Sheet covers over the rails of a robot track need support along their top edge, from posts that stand on the beams. Seen in section, with distances from the track's centreline and heights from the floor, the beam's top is flat out to about 467 mm at a height of 235, the cover's underside lies at 391 with screw holes at 404 and 432 mm, and the moving carriage fills the space out to 448 mm between 313 and 354 high, with corner plates that rise to 380 and reach out to 420 mm. Someone may lean or step on the cover beside a post, which puts 1 kN on it; each track has 12 posts, which makes 720 a year.

The post has to stand outside the carriage yet reach inwards over it. A strip bent once to an angle does both, and needs only one weld at its foot.

Its upright leg has its outside at 458 mm. With 6 mm sheet the inside is at 452, which leaves 4 mm to the passing carriage. The top leg reaches in to 395 mm, past both screw holes, and its underside, at a height of 385 mm, lies 5 mm above the carriage's corner plates.

With 1 kN at the tip, 60 mm from the upright, the bend sees 60 N m. A strip 50 × 6 mm has a section modulus of 300 mm³, so the stress is 200 MPa, under the 235 of mild steel. The same thickness gives the two M6 threads one diameter, so the cover is screwed on from above without nuts.

CAD program (build123d, mm):

```python
"""Cover post."""

from collections import namedtuple
from build123d import *

LEAD_IN = 1  # chamfer at the mouth of each seat
BACK_FACE = 6  # width of the side cutter that faces the back of a flange
PITCH = {3: 0.5, 4: 0.7, 5: 0.8, 6: 1, 8: 1.25, 10: 1.5, 12: 1.75, 16: 2, 20: 2.5}
CORE = {3: 2.5, 4: 3.3, 5: 4.2, 6: 5, 8: 6.8, 10: 8.5, 12: 10.2, 16: 14, 20: 17.5}
NEAR = Rot(90, 0, 0)
AFT = Plane.YZ.location
HERE = Location()
CUT = Mode.SUBTRACT


def lift(z):
    return Pos(0, 0, z)


def grid(frame, xs, ys):
    return [frame * Pos(x, y) for x in xs for y in ys]


def pair(half, middle=0):
    return middle - half, middle + half


def outline(corners):
    """A face through corners (x, y) or (x, y, radius)."""
    with BuildSketch() as face:
        Polygon(*[c[:2] for c in corners], align=None)
        for c in corners:
            if len(c) > 2:
                fillet(face.vertices().sort_by_distance((*c[:2], 0))[0], c[2])
    return face.sketch


def rounded(xs, ys, radius):
    return outline([(xs[0], ys[0], radius), (xs[1], ys[0], radius), (xs[1], ys[1], radius), (xs[0], ys[1], radius)])


def stadium(x0, x1, r):
    with BuildSketch() as face:
        with Locations(((x0 + x1) / 2, 0)):
            SlotCenterToCenter(x1 - x0, 2 * r)
    return face.sketch


def prism(face, z0, z1, at=HERE, edge=0, taper=0):
    """The face drawn from z0 to z1; edge rounds both rims."""
    with BuildPart() as solid:
        extrude(lift(z0) * face, z1 - z0, dir=(0, 0, 1), taper=taper)
        if edge:
            rims = solid.faces().sort_by(Axis.Z)
            fillet(rims[0].edges() + rims[-1].edges(), edge)
    return at * solid.part


def spun(corners, at=HERE):
    """The half section (radius, z) turned about z."""
    with BuildPart() as solid:
        revolve(NEAR * outline(corners), Axis.Z)
    return at * solid.part


Cut = namedtuple("Cut", "kind place d depth more")


def tapped(places, m, depth, through=False):
    return [Cut("tap", p, m, depth, depth if through else depth + 3 * PITCH[m]) for p in places]


def cutter(kind, d, depth, more):
    if kind == "rim" and more:
        with BuildPart() as frame:
            beyond, kept = (rounded(pair(d[0] / 2 + k), pair(d[1] / 2 + k), more + k) for k in (2, 1))
            add(prism(beyond, -depth - 1, 1))
            add(prism(kept, -depth - 1, 1, taper=45), mode=CUT)
        return frame.part
    if kind == "pad":
        with BuildSketch() as pad:
            RectangleRounded(*d, 10)
            if more:
                Rectangle(d[0] - 2 * more, d[1] - 2 * more, mode=CUT)
        return prism(pad.sketch, 0, depth + 1)
    if kind == "slot":
        return prism(stadium(*pair((d[0] - d[1]) / 2), d[1] / 2), -depth - 1, 1)
    r = d / 2
    if kind == "rim":
        return spun([(r - depth - 1, 1), (r + 1, -depth - 1), (r + 1, 1)])
    if kind in ("back", "groove"):
        width = BACK_FACE if kind == "back" else depth
        return spun([(more / 2, 0), (r, 0), (r, width), (more / 2, width)])
    if kind == "spigot":
        return spun([(more / 2, 0), (r, 0), (r, depth + 1), (more / 2 - LEAD_IN - 1, depth + 1), (more / 2, depth - LEAD_IN)])
    wall = {"face": [(r, depth + 1), (r, 0)],
            "bore": [(r + LEAD_IN + 0.5, 0.5), (r, -LEAD_IN), (r, -depth)]}.get(kind, [(r, 0.5), (r, -depth)])
    if kind == "tap" and more > depth:
        wall += [(CORE[d] / 2, -depth), (CORE[d] / 2, -more)]
    return spun([(0, wall[-1][1]), *wall[::-1], (0, wall[0][1])])


def machine(cuts):
    """Takes the machined features out of the part that is being built."""
    for shape in dict.fromkeys((c.kind, *c[2:]) for c in cuts):
        tool = cutter(*shape)
        add([c.place * tool for c in cuts if (c.kind, *c[2:]) == shape], mode=CUT)


def bent_section(legs, t, r):
    """Sheet of thickness t, with inside radius r, left of the line through legs: each corner turns left."""
    points = [Vector(*p) for p in legs]
    sides = [Vector(0, 0, 1).cross((b - a).normalized()) * t for a, b in zip(points, points[1:])]
    inside = [p + s for p, s in zip(points, [sides[0], *(a + b for a, b in zip(sides, sides[1:])), sides[-1]])]

    def run(line, radius):
        return [(p.X, p.Y, radius)[:3 if 0 < k < len(line) - 1 else 2] for k, p in enumerate(line)]

    return outline(run(points, r + t) + run(inside, r)[::-1])


BEAM_H = 200
BEAM_Z = 35
BEAM_TOP = BEAM_Z + BEAM_H
COVER_T = 2
COVER_TOP = 393
COVER_TOP_YS = (404, 432)
POST_T, POST_W, POST_Y, POST_IN = 6, 50, 458, 395
Bent = namedtuple("Bent", "legs t r length cuts")


def cover_post():
    top = COVER_TOP - COVER_T
    holes = tapped(grid(lift(top), (0,), [-y for y in COVER_TOP_YS]), 6, POST_T, True)
    return Bent([(-POST_IN, top), (-POST_Y, top), (-POST_Y, BEAM_TOP)], POST_T, 8, POST_W, holes)


bent = cover_post()
edge = 0

with BuildPart() as sheet:
    add(prism(bent_section(*bent[:3]), -bent.length / 2, bent.length / 2, AFT))
    if edge:
        chamfer(sheet.faces().sort_by(SortBy.AREA)[:4].edges(), edge)
    machine(bent.cuts)

result = sheet.part
```
